On uneven floors a wheel box rocks 3° each way about this pin, under a central column. Datum: the middle of the pin.
- Column foot: a 12 mm reamed bore, reaching 15.9 mm to each side. An M6 set screw meets the pin at the middle and must hold it, yet the pin has to come out again in service.
- Box: two sintered bushes of 12 mm bore, one at each side, from 16 to 28 mm out. They turn on the pin and must never bind.
- Load: up to 980 N on one bush, across the pin.
- The pin is pushed in from one end.
- 600 are needed a year.

The bores are fixed at 12 mm, so what remains to settle is the play. A catalogue dowel is made oversize and could jam in the bushes. I have the pin turned from C45 and ground to 11.97 mm, which leaves 0.03 mm of play in a bore of exactly 12. Both lands are ground in one pass, so they share one axis; lining up the two bushes is the box's task.

Set screws raise a burr, and a burr on the full diameter would lock the pin in its bore. A groove at the middle, 6 mm wide and 0.5 deep, keeps it below the lands and also holds the pin endways.

At 60 mm long, the pin passes each bush by 2 mm. It bends most where it leaves the foot: 980 × 6.1 / 168 = 36 MPa, well within plain C45. The groove lies inside the foot, away from that point. Chamfers of 1 mm lead it in.

The model, in build123d:

```python
"""Rocking pin."""

from build123d import *

CHAMFER = 1
PIN_D = 12
PIN_L = 60
PIN_PLAY, PIN_GROOVE = 0.03, (6, 0.5)  # f7 in its bushes; the groove for the set screw's tip: width, depth
PIN_R = (PIN_D - PIN_PLAY) / 2
PIN_WAIST = PIN_R - PIN_GROOVE[1]

with BuildPart() as pin:
    Cylinder(PIN_R, PIN_L)
    chamfer(pin.edges().filter_by(GeomType.CIRCLE), CHAMFER)
    with BuildSketch():
        Circle(PIN_D)
        Circle(PIN_WAIST, mode=Mode.SUBTRACT)
    extrude(amount=PIN_GROOVE[0] / 2, both=True, mode=Mode.SUBTRACT)

result = pin.part
```
